Outside the rear wall of a plasma cleaner's chamber stands a stud at 750 V. This part encloses it, holds the supply cable's jack, and carries the return current, 0.35 A at 50 kHz, from the wall to the cable's screen.

Datum: the stud's axis at the wall's outer face; x sideways, z up.
- Wall: M4 threads, 7 mm deep, at (35, 13) and (-35, -13).
- Live parts on the stud: up to 9 mm from its axis and 26 mm out. The cable link's terminal sits 16 mm out.
- Jack: type N, on the -x side, with an M12 x 1 tail 10 mm long and a 19 mm hexagon.
- Outer end: closed by a flat 1.5 mm lid. With the lid off, the stud's nut must be reachable.
- Live to earthed metal: at least 3 mm.
- Room: x ±50, z -28 to 30, 50 mm out.
- 150 a year.

The return current passes through this part's contact faces, so it is bare aluminium 6061-T6, without paint or anodising. It is a frame milled from flat bar, 80 x 38 mm and 36 mm deep. The open outer end lets a spanner reach the stud's nut before the lid goes on.

The opening is 60 x 30 mm. That leaves 15 - 9 = 6 mm between live parts and the long walls, and 36 - 26 = 10 mm to the lid.

The long walls are 4 mm thick. The end walls are 10 mm, because one takes the full length of the jack's thread and both hold screws. The jack sits 18 mm out, nearly level with the terminal, which keeps the link short. Corners of 7 mm radius let a stout cutter through the 36 mm depth.

The two M4 screws sit in 7 mm deep counterbores, so their heads stay below the lid. The other two corners have M3 threads for the lid.

The model, in build123d:

```python
"""Shield."""

from build123d import *

UP = (0, 0, 1)
FRONT = (0, -1, 0)
BACK = (0, 1, 0)
RIGHT = (1, 0, 0)
CUT = Mode.SUBTRACT
BOTH = (-1, 1)
PITCH = {3: 0.5, 4: 0.7, 5: 0.8, 6: 1}
CORE_RUN = 2.5  # pitches of core hole beyond a blind thread
CLEAR = {3: 3.4, 4: 4.5, 5: 5.5, 6: 6.6}
JACK_TAIL = 12
SHIELD_W, SHIELD_H, SHIELD_L, SHIELD_R, SHIELD_SCREW = 80, 38, 36, 2, (35, 13)
SHIELD_END = 10
SHIELD_WALL = 4
SHIELD_CORNER = 7
SHIELD_SINK = (8, 7)
SHIELD_LID_TAP = 8


def facing(point, way=UP, across=None):
    return Plane(origin=point, z_dir=way, x_dir=across or (BACK if way[0] else RIGHT))


def at(point, way=UP, across=None):
    """The place of a piece whose own z axis points along way."""
    return Location(facing(point, way, across))


def rods(d, starts, way, length, mode=Mode.ADD):
    with Locations(*[at(p, way) for p in starts]):
        Cylinder(d / 2, length, align=(Align.CENTER, Align.CENTER, Align.MIN), mode=mode)


def drill(d, starts, way, depth):
    rods(d, starts, way, depth, CUT)


def tap(d, starts, way, depth):
    """Blind metric threads with their deeper core holes."""
    drill(d - PITCH[d], starts, way, depth + CORE_RUN * PITCH[d])
    drill(d, starts, way, depth)


x, z = SHIELD_SCREW
with BuildPart() as shield:
    with BuildSketch(Plane.XZ):
        RectangleRounded(SHIELD_W, SHIELD_H, SHIELD_R)
        RectangleRounded(SHIELD_W - 2 * SHIELD_END, SHIELD_H - 2 * SHIELD_WALL, SHIELD_CORNER, mode=CUT)
    extrude(amount=-SHIELD_L)
    drill(CLEAR[4], [(s * x, 0, s * z) for s in BOTH], BACK, SHIELD_L)
    drill(SHIELD_SINK[0], [(s * x, SHIELD_L, s * z) for s in BOTH], FRONT, SHIELD_SINK[1])
    tap(3, [(s * x, SHIELD_L, -s * z) for s in BOTH], FRONT, SHIELD_LID_TAP)
    drill(JACK_TAIL, [(-SHIELD_W / 2, SHIELD_L / 2, 0)], RIGHT, SHIELD_END)  # M12 x 1

result = shield.part
```
